- Upright shaft in an AGV's oil-filled traction gearcase, passing torque from one spur stage to the next.
- Heights are from the case's bottom joint.
- Output: drives a 47-tooth gear, module 2, profile shift −0.3, 62 mm away, teeth from −9.5 to 5.5 mm.
- Input: carries a gear of 17 mm bore, 12 mm wide, its underside at 6.5 mm, with a 5 × 8 mm key.
- Lower bearing: roller type, 15 mm bore, −21.5 to −10.5 mm.
- Upper bearing: needles without inner ring, for a 15 mm shaft, 30 to 42 mm; the seat's floor is at 43 mm.
- A neighbouring gear sweeps to 7.95 mm from this shaft's axis between 19.5 and 28.5 mm.
- Torque 33 N m, 66 N m peak, reversing, at about 730 rpm.
- 400 a year.

The distance of 62 mm at module 2 leaves 62 − 47 = 15 teeth for the pinion. That is too small to go on as a separate gear with a good wall, so it is cut in the shaft. A profile shift of +0.3 avoids undercut and matches the wheel's −0.3. The teeth run from −10 to 6.5 mm, and their upper end is the shoulder for the input gear.

The neighbouring gear settles the top: a 15 mm journal passes it with 0.45 mm to spare. The needles run directly on that journal, so it must be as hard as a bearing race. With the teeth, this calls for 16MnCr5, turned, hobbed, case-hardened and ground.

The gear's seat is 17.035 mm, a press fit. The keyway leaves 14 mm of depth there, and 66 N m on a 14 mm round gives about 122 N/mm² of shear at peak.

The foot seat is 15.01 mm under a 21 mm shoulder. The shaft ends at 42.7 mm, 0.3 mm short of the upper floor, so it can't jam lengthwise.

The model, in build123d:

```python
"""Front lay shaft."""

import math
from build123d import *

LEAD = 0.5  # lead-in chamfer
PRESS = 0.035  # interference of gears on their ground seats
K5 = 0.01
PRESSURE_ANGLE = 20
SPUR_BACKLASH = 0.08  # off each gear
THIRD_MODULE = 2
LOWER_TEETH = 15
SHIFT = 0.3  # on each stage's pinion, and off its wheel
NEEDLE_BORE = 15
NEEDLE_OD = 21
NEEDLE_L = 12
HK1512 = (NEEDLE_BORE, NEEDLE_OD, NEEDLE_L)
NJ202 = (15, 35, 11)
GEAR_KEY = (5, 8, 3, 2.3)
THIRD_H = -9.5
SECOND_H = 6.5
SECOND_W = 12
GEAR_SEAT = 17
END_FLOAT = 0.3
TOP_SEAT_H = 43
PAN_DEPTH = 10.5
LOWER_FOOT_H = -PAN_DEPTH - NJ202[2]


def polar(radius, angle):
    return radius * math.cos(math.radians(angle)), radius * math.sin(math.radians(angle))


def section(corners):
    """Half section for a revolve about z. A corner is (diameter, z); a third number chamfers it, or rounds it if negative."""
    with BuildSketch() as sketch:
        Polygon(*[(d / 2, z) for d, z, *_ in corners], align=None)
        for d, z, *edge in corners:
            if edge:
                corner = sketch.vertices().sort_by_distance((d / 2, z, 0))[0]
                chamfer(corner, edge[0]) if edge[0] > 0 else fillet(corner, -edge[0])
    return Plane.XZ * sketch.sketch


def solid(corners):
    """The section of a turned piece without a bore."""
    return section([(0, corners[0][1]), *corners, (0, corners[-1][1])])


def shaft_keyway(key, diameter, z):
    with BuildSketch(Plane.YZ.offset(diameter / 2 - key[2])) as slot:
        with Locations((0, z)):
            SlotOverall(key[1], key[0], rotation=90)
    return slot.sketch


def tip_diameter(module, count, shift=0.0):
    return module * (count + 2 + 2 * shift)


def teeth(module, count, shift=0.0, backlash=SPUR_BACKLASH, top=1.0, root=1.25):
    """Involute outline with a tooth on +x."""
    angle, r = math.radians(PRESSURE_ANGLE), module * count / 2
    base, tip, foot = r * math.cos(angle), r + module * (top + shift), r - module * (root - shift)

    def half(radius):
        roll = math.acos(min(base / radius, 1))
        thick = module * (math.pi / 2 + 2 * shift * math.tan(angle)) - backlash
        return math.degrees(thick / (2 * r) + math.tan(angle) - angle - math.tan(roll) + roll)

    pitch, start = 360 / count, foot + (0.25 + 3.5 / count) * module
    radii = [start + (tip - start) * (k / 5) ** 1.4 for k in range(6)]
    blend = pitch / 2 - math.degrees(0.17 * module / r)  # the hob's tip leaves this much of the root flat
    tooth = [Edge.make_spline([Vector(polar(q, side * half(q))) for q in radii]) for side in (-1, 1)]
    tooth.append(Edge.make_three_point_arc(polar(tip, -half(tip)), (tip, 0), polar(tip, half(tip))))
    tooth.append(Edge.make_three_point_arc(polar(foot, blend), polar(foot, pitch / 2), polar(foot, pitch - blend)))
    for side in (-1, 1):
        tooth.append(Edge.make_tangent_arc(polar(foot, side * blend), polar(1, side * (blend - 90)), polar(start, side * half(start))))
    return Face(Wire([edge.rotate(Axis.Z, pitch * k) for k in range(count) for edge in tooth]))


def tooth_gaps(module, count, z, shift=0.0, backlash=SPUR_BACKLASH):
    """What the hob takes from a blank."""
    with BuildSketch(Plane.XY.offset(z)) as gaps:
        Circle(tip_diameter(module, count, shift) / 2 + module)
        add(teeth(module, count, shift, backlash, top=1.05), mode=Mode.SUBTRACT)
    return gaps.sketch


JOURNAL = HK1512[0]
FOOT_SEAT = NJ202[0] + K5
TIGHT_SEAT = GEAR_SEAT + PRESS
FOOT_SHOULDER = 21
FRONT_TEETH_H = (THIRD_H - 0.5, SECOND_H)
FRONT_TIP = tip_diameter(THIRD_MODULE, LOWER_TEETH, SHIFT)
FRONT_SHAFT_OUT = [(FOOT_SEAT, LOWER_FOOT_H, LEAD), (FOOT_SEAT, -PAN_DEPTH), (FOOT_SHOULDER, -PAN_DEPTH), (FOOT_SHOULDER, FRONT_TEETH_H[0]), (FRONT_TIP, FRONT_TEETH_H[0], LEAD),
                   (FRONT_TIP, SECOND_H, LEAD), (TIGHT_SEAT, SECOND_H), (TIGHT_SEAT, SECOND_H + SECOND_W, 0.3), (JOURNAL, SECOND_H + SECOND_W), (JOURNAL, TOP_SEAT_H - END_FLOAT, LEAD)]
FRONT_SHAFT = (FRONT_SHAFT_OUT, THIRD_MODULE, LOWER_TEETH, FRONT_TEETH_H, SECOND_H + SECOND_W / 2)


def lay_shaft(corners, module, count, span, key_at):
    with BuildPart() as shaft:
        revolve(solid(corners), Axis.Z)
        extrude(shaft_keyway(GEAR_KEY, GEAR_SEAT, key_at), GEAR_KEY[0], mode=Mode.SUBTRACT)
        extrude(tooth_gaps(module, count, span[0], SHIFT), span[1] - span[0], dir=(0, 0, 1), mode=Mode.SUBTRACT)
    return shaft.part


result = lay_shaft(*FRONT_SHAFT)
```
